Inside a peristaltic spray pump, two of these parts, facing each other, carry three rollers round a track of 28.5 mm radius and drive them at 780 rpm. An 8 mm shaft with a flat 3 mm from its axis turns both; they share a peak torque of 2.2 N m. The rollers are 14 mm across and 18 mm long, and spin on hardened 5 mm pins, 28 mm long, set on a radius of 18.1 mm at 120°. Measured from the mid-plane of the squeezed tube, the housing's inner walls are at ±17 mm. On the motor's side screw heads reach in to 14.8 mm, and the shaft's flat ends at 14 mm; on the other side the cover's bearing for the shaft's end reaches in to 14.3 mm. The tube, 13 mm outside and about 18 mm wide when flat, must not wander off the rollers. Grit and chemicals may leak in when a tube fails, and a year's pumps take 8,000 pieces.

Each piece is a disc with a hub, moulded in glass-filled nylon, which needs no protection from leaked chemicals. The disc is 55 mm across and 4.5 mm thick. A pair leaves 19 mm between discs: half a millimetre of play at each end of a roller, and room for the flattened tube. They also fence it: under a roller the tube lies from 25.1 to 28.5 mm from the axis, and the discs' inner edges end at 27.3 mm, which covers about two thirds of the flattened tube's thickness. Discs of 51 mm would end at 25.3 mm and cover only 0.2 mm of it. At 55 mm they still clear the track by over 0.7 mm, the housing's draft included.

The hub reaches to the mid-plane, so that the shaft's flat drives over the full 14 mm. With 1.1 N m on each piece, pressure at the flat's edge is about 34 MPa. The disc's 4.5 mm alone would see over 100 MPa, too much for wet nylon.

Pin holes are 4.94 mm, so the pins press in and tie the pair together. The D-shaped hole is moulded small, with draft, and then broached parallel to fit the 8 mm shaft; a tapered hole would bear at one end only.

CAD program (build123d, mm):

```python
"""Pump rotor. One of two cheeks; they carry the rollers' pins and guide the tube. With the cover off, rotor, tube and elbows slide out together."""

import math
from build123d import *

TRACK_R = 28.5
ROLLER_D = 14
ROLLER_PIN = 5
PUMP_SHAFT = 8
ROTOR_HALF = 14
CHEEK_T = 4.5
PINCH = 3.4  # between roller and track: the tube's two walls less 15 %
ROLLER_R = TRACK_R - PINCH - ROLLER_D / 2
CUT = Mode.SUBTRACT
UP = (0, 0, 1)


def sin(degrees):
    return math.sin(math.radians(degrees))


def cos(degrees):
    return math.cos(math.radians(degrees))


def tan(degrees):
    return math.tan(math.radians(degrees))


def rect(w, h, x=0, y=0):
    return [(x - w / 2, y - h / 2), (x + w / 2, y - h / 2), (x + w / 2, y + h / 2), (x - w / 2, y + h / 2)]


def path(points, radii, closed=False):
    """Straights through the points, with a tangent arc at each corner."""
    points, corners = [Vector(p) for p in points], []
    for k, (p, r) in enumerate(zip(points, radii)):
        if not r or not closed and k in (0, len(points) - 1):
            corners.append([p])
            continue
        a, b = (points[k - 1] - p).normalized(), (points[(k + 1) % len(points)] - p).normalized()
        half = a.get_angle(b) / 2
        corners.append([p + a * (r / tan(half)), p + (a + b).normalized() * (r / sin(half) - r), p + b * (r / tan(half))] if half < 89.99 else [p])
    edges = []
    for k, corner in enumerate(corners):
        if len(corner) == 3:
            edges.append(Edge.make_three_point_arc(*corner))
        if (closed or k < len(corners) - 1) and (corner[-1] - (after := corners[(k + 1) % len(corners)][0])).length > 1e-5:
            edges.append(Edge.make_line(corner[-1], after))
    return Wire(edges)


def outline(points, r=0, inset=0, z=0, on=Plane.XY):
    """A sketch through (x, y) or (x, y, radius), with every side moved in by inset."""
    if sum(a[0] * b[1] - b[0] * a[1] for a, b in zip(points, [*points[1:], points[0]])) < 0:
        points = points[::-1]
    flat, moved, radii = [Vector(p[0], p[1], z) for p in points], [], []
    for k, p in enumerate(flat):
        a, b = (p - flat[k - 1]).normalized(), (flat[(k + 1) % len(flat)] - p).normalized()
        moved.append(on.from_local_coords(p + Vector(-a.Y - b.Y, a.X + b.X) * (inset / (1 + a.dot(b)))))
        radius = points[k][2] if len(points[k]) > 2 else r
        radii.append(radius and max(radius - math.copysign(1, a.cross(b).Z) * inset, 0.3))
    return Face(path(moved, radii, closed=True))


def drafted(points, z0, z1, draft=1, r=0, inset=0, on=Plane.XY, edge=0):
    """An outline extruded from z0 to z1, narrowing by the draft; edge rounds its far end."""
    ends = [outline(points, r, inset + abs(z - z0) * tan(draft), z, on) for z in (z0, z1)]
    solid = Solid.make_loft([end.outer_wire() for end in ends], ruled=True) if draft else Solid.extrude(ends[0], on.z_dir * (z1 - z0))
    return solid.fillet(edge, solid.faces().sort_by(Axis(on.origin, on.z_dir))[-(z1 > z0)].edges()) if edge else solid


def turned(profile, on=Plane.XY):
    """A profile of (radius, height) or (radius, height, corner radius), revolved about the plane's normal."""
    return on * Solid.revolve(outline(profile, on=Plane.XZ), 360, Axis.Z)


def post(d, z0, z1, at=(0, 0), draft=0, on=Plane.XY):
    """A round boss or core pin of d at z0, narrowing toward z1."""
    return turned([(0, z0), (d / 2, z0), (d / 2 - abs(z1 - z0) * tan(draft), z1), (0, z1)], Plane(on.location * Pos(*at)))


def d_shaft(d, z0, z1, draft=0):
    """A shaft with a flat toward +y."""
    return post(d, z0, z1, draft=draft) & drafted(rect(2 * d, 2 * d, 0, -0.625 * d), z0, z1, draft)


ROLLERS = [(ROLLER_R * cos(a), ROLLER_R * sin(a)) for a in (90, 210, 330)]


def rotor_moulding():
    with BuildPart() as p:
        add(post(2 * TRACK_R - 2, ROTOR_HALF, ROTOR_HALF - CHEEK_T, draft=2))  # wide enough to fence the flattened tube
        add(post(14.4, ROTOR_HALF - 2, 0, draft=1))
        add(d_shaft(PUMP_SHAFT - 0.4, 0, ROTOR_HALF, 0.6), mode=CUT)
        add([post(ROLLER_PIN - 0.06, 0, ROTOR_HALF + 1, at) for at in ROLLERS], mode=CUT)
    return p.part


def rotor_seat():
    return d_shaft(PUMP_SHAFT + 0.06, 0, 1).faces().sort_by(Axis.Z)[0]


with BuildPart() as p:
    add(rotor_moulding())
    extrude(rotor_seat(), ROTOR_HALF, dir=UP, mode=CUT)

result = p.part
```
